Design the hollow shaft between the motor and the strain wave gear in a robot's shoulder joint. It turns at up to 2420 rpm with 4 N m at most, and the gear thrusts along it both ways. A tube of 26 mm for the cables passes through it and turns slowly with the joint.

Along the axis, from the front bearing's rear face, positive toward the gear, in mm:
- Ball bearings 40 × 52 × 7: 0 to 7, and −41.5 to −48.5.
- Lip seal for a 40 mm shaft: 8 to 12, with grease in front of it.
- Gear's wave generator, 40 mm bore, pressed on: 14 to 33.
- Rotor, bore 51, glued on from behind: −6.5 to −36.5. The stator's bore is 63.
- Encoder ring, 40 mm bore, pressed on: −48.5 to −54.
- Brake's friction ring, 40 mm bore: −54 to −57, then a DIN 471 circlip 40 × 1.75.

Two joints of each robot use it, so 200 a year.

Torque hardly matters: 4 N m gives less than 1 N/mm² in the wall under the journals, and the thinner circlip groove lies behind the brake, where no torque passes. The cable tube and the bearings set the size. A 33 mm bore leaves 3.5 mm round the tube, and as much wall under the 40 mm journals.

The shaft is turned from C45 bar, which can be hardened where the seal's lip runs. Everything but the rotor has a 40 mm bore, so each end is one plain journal that is ground in a single pass.

Shoulders of 42 mm stand against the inner faces of both bearings and pass the gear's thrust to them. Between them the seat is 50.94 mm, which leaves a 0.03 mm glue line in the rotor. A collar 1.5 mm high stops the rotor at the front. The glue sees only about 0.03 N/mm².

Behind the brake a groove of 37.5 × 1.85 mm takes the circlip, with 3.8 mm of shaft left beyond it.

A grinding wheel can't leave a sharp corner at the bearing shoulders, and the bearings' edges clear a radius of only 0.3 mm. So each journal has a relief groove at its shoulder, 2 mm wide and 0.2 mm deep. It leaves 3.3 mm of wall, and 5 mm of seat under each bearing.

The front end has to pass through the seal. A 0.4 mm chamfer would start at 39.2 mm, and that edge can cut the lip, so the end tapers down to 37 mm over its last 4 mm. The taper is polished, with no burr where it meets the journal, and leaves the wave generator 15 mm of grip.

The model, in FreeCAD:

```python
"""Shoulder motor shaft. The brief's zero, the front bearing's rear face, lies at z = 15.5; +z points toward the gear."""

import FreeCAD as App
import Part
from FreeCAD import Vector

BOND = 0.03  # radial glue line
RELIEF = (2, 0.2)  # grinding relief at the bearings' shoulders: width, depth
LEAD_IN = (4, 1.5)  # polished taper that opens the seal's lip: length, radial depth

land = 7  # bright ring between the joint face and the band
band = 13.5  # width of the band
STAR_THICKNESS = 3
PIN_LEVEL = 5  # brake pin behind the end shield

# z runs along the axis toward the output, from the side port's axis
out = 99  # joint face of the output flange
disc = 9  # thickness of the output flange
gear_length = 42
motor = (30, 41, 51)  # stack, length over the windings, rotor bore
bearing = (40, 7)  # bore, width
casing = (4, 6)  # shaft seal's width, end shield
clip = (37.5, 1.85, 3.8)  # DIN 471: groove's diameter and width, shaft beyond it
hollow = 33  # motor shaft's bore

floor = out - land - band
gear_front = floor - disc
gear_back = gear_front - gear_length
journal = bearing[0] / 2
front_bearing = gear_back - casing[0] - 1 - bearing[1]
overhang = (motor[1] - motor[0]) / 2
stack_front = front_bearing - 1 - overhang
stack_back = stack_front - motor[0]
casing_end = stack_back - overhang - 2.5
shield = casing_end - casing[1]
rear_bearing = shield + 2
abutment = journal + 1
star_front = shield - PIN_LEVEL + STAR_THICKNESS / 2
star_back = star_front - STAR_THICKNESS
groove_back = star_back - clip[1]
shaft_end = groove_back - clip[2]


def section(*corners):
    """Half a section in the XZ plane through (radius, z) corners; a third number breaks that corner."""
    points = []
    for before, here, after in zip(corners[-1:] + corners[:-1], corners, corners[1:] + corners[:1]):
        corner = Vector(here[0], 0, here[1])
        if len(here) > 2:
            for other in (before, after):
                direction = Vector(other[0], 0, other[1]) - corner
                direction.normalize()
                points.append(corner + direction * here[2])
        else:
            points.append(corner)
    return Part.Face(Part.makePolygon(points + points[:1]))


inner, seat, groove = hollow / 2, motor[2] / 2 - BOND, clip[0] / 2
front, rear = gear_back + gear_length / 2, rear_bearing + bearing[1]
relief, tip = journal - RELIEF[1], journal - LEAD_IN[1]

profile = section(
    (inner, shaft_end, 0.3), (journal, shaft_end, 0.4), (journal, groove_back), (groove, groove_back), (groove, star_back), (journal, star_back),
    (journal, rear - RELIEF[0]), (relief, rear - RELIEF[0]), (relief, rear), (abutment, rear), (abutment, stack_back - 0.5), (seat, stack_back - 0.5, 0.4),
    (seat, stack_front), (seat + 1.5, stack_front), (seat + 1.5, stack_front + 2), (abutment, stack_front + 2), (abutment, front_bearing),
    (relief, front_bearing), (relief, front_bearing + RELIEF[0]), (journal, front_bearing + RELIEF[0]),
    (journal, front - LEAD_IN[0]), (tip, front, 0.3), (inner, front, 0.3))

result = profile.revolve(Vector(0, 0, 0), Vector(0, 0, 1), 360)
Part.show(result)
```
